Clean water leaves the scrubber's tank through its floor, and a tap pushes on from below. Please design the piece between the two.

The tank is HDPE with a floor 5 mm thick and a 16 mm hole. Under it come a rubber mat of 4 mm and a steel shelf of 1.9, both with 30 mm holes. The tap has a toothed collet and an O-ring for a 5/8 inch (15.875 mm) pipe, takes 15 mm of it, and is 26 mm across. A hand must be able to get at it below the shelf.

Water runs by gravity, at about 0.06 bar, to two nozzles of 5 mm bore. The joint to the tank has to stay tight for good, and the tank should drain fully. One per robot, 50 a year.

The tap asks for a plain round end of 15.875, so this is a length of pipe, sawn square. HDPE is the choice because it can be hot-gas welded to the tank, with no seal to age.

It is 38 mm long. Five sit in the floor, flush with its inside so that no rim holds water back, and 33 stand out below. Mat and shelf take 5.9 of those. With 15 in the tap, 12 mm remain between tap and shelf for fingers.

The wall is 3 mm, to stand the collet's teeth and the weld. That leaves a bore of 9.9 mm, or 77 mm², about twice the area of the two nozzles together, so the stub doesn't throttle the flow.

The part in build123d (millimetres):

```python
"""Outlet stub."""

from build123d import *

SIDES = (1, -1)  # left, right
TANK_WALLS = {1: 7, -1: 5}  # left: the waste-water tank, which is under vacuum; right: this clean-water tank
PIPE_WALL = 3
SPIGOT = 33
OUTLET_D = 15.875


def rod(d, z0, z1, x=0, y=0, mode=Mode.ADD):
    """An upright round in the part being built."""
    with Locations((x, y, (z0 + z1) / 2)):
        Cylinder(d / 2, abs(z1 - z0), mode=mode)


DRAIN_L, OUTLET_L = [SPIGOT + TANK_WALLS[s] for s in SIDES]
bore = OUTLET_D - 2 * PIPE_WALL
d = OUTLET_D
length = OUTLET_L

with BuildPart() as tube:
    rod(d, 0, length)
    rod(bore, 0, length, mode=Mode.SUBTRACT)

result = tube.part
```
